- Core of an SC optical plug. Millimetres from its nose; adapter catches at ±x, key at +y.
- Adapter: bore 4.8–4.9, 5.4 deep; ridges 6.8–7.4 across, catch face at 5.4; neck 4.9–5.3 across, to 7.7.
- Hub: flange 4.5 × 3.2, resting at 6.2, slides back 2.0 without turning; four 1.5 round slots on radius 2.5. Its ferrule is 2.5 across.
- Brass rear body, pushed in from behind: barrel 4.8 from 11.4; barb 18.4–19.4, 6.0 over x, 3.9 over y; collar 5.0 to 20.6. A boot starts at 22.0.
- Sliding grip, fitted from the front, stroke 2.4. Forward, its bore is 5.8 square to 7.9 (corners 0.9 at the key side, 0.4 opposite), then 7.1 wide, 7.3 from 11.6. Side windows 2.0–10.0, 4.1 wide to 7.9 and 3.2 behind, must stop it both ways.
- Barb pulls rearward with 100 N.
- 1,000,000 a year; unfilled PA6 V0 and glass-filled PBT stocked.

The rear body has to snap in and then hold 100 N, so the rear is split into two legs with a window each. The barb overlaps each ledge by 0.48 mm, about 2.1 mm², which gives 24 MPa. A ramped keyway lets the barb in only with its flats in line. In front of the split, at 13.0 mm, the socket stays closed and guides the barrel.

Glass-filled PBT is too stiff for such legs, so I mould it in unfilled PA6 V0, with two halves and a core from each end.

Two teeth keep the hub from turning. They stand at ±x, where the neck would otherwise leave only 0.27 mm of wall round the hub's guide. Ridges 6.9 mm across take the catches and stop the grip going back; ramped lugs 7.7 mm across stop it going forward. Thick heels, 7.25 mm across, let the grip hold the legs closed. The gate sits in a 0.2 mm recess, so its scar can't rub on the grip.

The model, in CadQuery:

```python
"""Inner housing."""

from math import radians, tan
import cadquery as cq

DRAFT = 0.5
SLOPE = tan(radians(DRAFT))
PLAY = 0.2  # across moulded slides
LEAD = 0.3  # lead-in of moulded mouths and noses
FROM_FRONT = (True, True, False)
RETREAT = 2.0
HUB_Z = 6.2
HUB_CHAMFER = 0.2
FLANGE_D = 4.5
FLANGE_L = 3.2
NOTCH_D = 1.5
NOTCH_R = 2.5
SPRING_Z = HUB_Z + FLANGE_L
BODY_Z = SPRING_Z + RETREAT
BARREL_L = 7.0
BARB_D, BARB_END, BARB_FLATS = 6.0, 8.0, 3.9
COLLAR_D, COLLAR_END = 5.0, 9.2
INNER_W, INNER_H, INNER_L = 5.6, 5.6, 21.8
INNER_CORNER, INNER_KEY_CORNER = 0.4, 0.9  # the large corners let the grip on one way only
NOSE_BORE, NOSE_DEPTH, THROAT_D = 4.85, 5.4, 3.0
LATCH_W, RIDGE_W, RIDGE_Z, CATCH_Z = 3.9, 6.9, 4.4, 5.4
GROOVE_W, GROOVE_END = 5.25, 7.7
LUG_W, LUG_X, LUG_RAMP, LUG_END = 2.4, 3.85, 1.8, 10.0
SOCKET_D, SOCKET_Z = 4.9, BODY_Z - PLAY  # the rear body overtravels, so that its barb always drops in
LEGS_W, SPLIT_W, SPLIT_Z = 5.8, 2.6, 13.0  # in front of the split the socket is closed round the barrel
HEEL_W, HEEL_Z, HEEL_RAMP = 7.25, 16.2, 1.0  # the grip closes round the heels and keeps the legs on the barb
GATE_RECESS = 0.2  # keeps the gate's scar off the grip
GRIP_Z = 2.4
CHANNEL_END = 7.9


def turned(*outline):
    """A solid of revolution about z, from (diameter, z) corners."""
    points = [(d / 2, z) for d, z in outline]
    return cq.Workplane("XZ").polyline(points).close().revolve(360, (0, 0, 0), (0, 1, 0))


def section(z, w, h, corner, key_corner):
    """A rectangle with cut corners, whose wide faces fall away from the parting at x = 0."""
    x, y = w / 2, h / 2
    low, high = -y + SLOPE * (x - corner), y - SLOPE * (x - key_corner)
    right = [(0, -y), (x - corner, low), (x, low + corner), (x, high - key_corner), (x - key_corner, high), (0, y)]
    left = [(-px, py) for px, py in reversed(right[1:-1])]
    return cq.Wire.makePolygon([cq.Vector(px, py, z) for px, py in right + left], close=True)


def lofted(rows):
    """A ruled body through rows of z and a section's sizes."""
    return cq.Workplane(obj=cq.Solid.makeLoft([section(*row) for row in rows], True))


def inner_front_room():
    """The bore that takes the adapter's sleeve holder, and the ferrule's throat."""
    return turned((0, 0), (NOSE_BORE, 0), (NOSE_BORE, NOSE_DEPTH - LEAD), (NOSE_BORE - 2 * LEAD, NOSE_DEPTH),
                  (THROAT_D, NOSE_DEPTH), (THROAT_D, HUB_Z), (0, HUB_Z))


def barb_way():
    """A ramped keyway in the legs' ends: the barb enters and spreads them only with its flats in line with the windows."""
    start, half = BODY_Z + COLLAR_END, (BARB_FLATS + PLAY) / 2
    flats = (
        cq.Workplane("YZ")
        .polyline([(-half, start), (half, start), (half + PLAY / 2, INNER_L), (-half - PLAY / 2, INNER_L)])
        .close()
        .extrude(BARB_D, both=True)
    )
    return turned((0, start), (COLLAR_D, start), (BARB_D + PLAY, INNER_L), (0, INNER_L)).intersect(flats)


def inner_rear_room():
    """The hub's guide with two teeth, the rear body's socket, and the split that leaves two springy legs."""
    guide, mouth = FLANGE_D + PLAY, SOCKET_D + 2 * SLOPE * (INNER_L - SOCKET_Z)
    half, root, flare = SPLIT_W / 2, SPLIT_Z + SPLIT_W / 2, SLOPE * (INNER_L - SPLIT_Z)
    room = turned((0, HUB_Z), (guide - 2 * HUB_CHAMFER, HUB_Z), (guide, HUB_Z + HUB_CHAMFER),
                  (guide + 2 * SLOPE * (SOCKET_Z - HUB_Z), SOCKET_Z),
                  (SOCKET_D, SOCKET_Z), (mouth, INNER_L), (0, INNER_L))
    teeth = (
        cq.Workplane("XY", origin=(0, 0, HUB_Z))
        .pushPoints([(-NOTCH_R, 0), (NOTCH_R, 0)])
        .circle((NOTCH_D - PLAY) / 2)
        .extrude(FLANGE_L - PLAY, taper=DRAFT)
    )
    split = (
        cq.Workplane("XZ")
        .moveTo(-half, root)
        .lineTo(-half - flare, INNER_L)
        .lineTo(half + flare, INNER_L)
        .lineTo(half, root)
        .threePointArc((0, SPLIT_Z), (-half, root))
        .close()
        .extrude(INNER_H, both=True)
    )
    return room.cut(teeth).union(split).union(barb_way())


rows = [(0, INNER_W - PLAY, INNER_KEY_CORNER), (LEAD, INNER_W, INNER_KEY_CORNER), (GRIP_Z + CHANNEL_END, INNER_W, INNER_KEY_CORNER),
        (SOCKET_Z, LEGS_W, INNER_KEY_CORNER), (HEEL_Z, LEGS_W, INNER_KEY_CORNER),
        (HEEL_Z + HEEL_RAMP, HEEL_W, INNER_CORNER), (INNER_L, HEEL_W, INNER_CORNER)]
housing = lofted([(z, w, INNER_H, INNER_CORNER, key_corner) for z, w, key_corner in rows])

# ridges for the adapter's catches, with a lead into the grip's windows
ridges = (
    cq.Workplane("YZ")
    .polyline([(-LATCH_W / 2 + LEAD, RIDGE_Z), (LATCH_W / 2 - LEAD, RIDGE_Z), (LATCH_W / 2, RIDGE_Z + LEAD),
               (LATCH_W / 2, CATCH_Z), (-LATCH_W / 2, CATCH_Z), (-LATCH_W / 2, RIDGE_Z + LEAD)])
    .close()
    .extrude(RIDGE_W / 2, both=True)
)

# grooves for the catches' lips
groove_x = (GROOVE_W + INNER_W) / 2
grooves = (
    cq.Workplane("XY", origin=(0, 0, CATCH_Z))
    .pushPoints([(-groove_x, 0), (groove_x, 0)])
    .box(INNER_W, INNER_H, GROOVE_END - CATCH_Z, centered=FROM_FRONT)
)

# lugs that the grip snaps over and pushes on
lugs = (
    cq.Workplane("XZ")
    .polyline([(-INNER_W / 2, GROOVE_END), (INNER_W / 2, GROOVE_END), (LUG_X, GROOVE_END + LUG_RAMP),
               (LUG_X, LUG_END), (-LUG_X, LUG_END), (-LUG_X, GROOVE_END + LUG_RAMP)])
    .close()
    .extrude(LUG_W / 2, both=True)
)

# windows for the barb
windows = cq.Workplane("XY", origin=(0, 0, BODY_Z + BARREL_L - PLAY)).box(
    HEEL_W, BARB_FLATS + PLAY, BARB_END - BARREL_L + PLAY, centered=FROM_FRONT)

# the gate's recess, over the throat's wall
gate = cq.Workplane("XY", origin=(0, -INNER_H / 2, NOSE_DEPTH)).box(
    INNER_W, 2 * GATE_RECESS, HUB_Z - NOSE_DEPTH, centered=FROM_FRONT)

result = (
    housing.union(ridges)
    .cut(grooves)
    .union(lugs)
    .cut(windows)
    .cut(gate)
    .cut(inner_front_room())
    .cut(inner_rear_room())
)
```
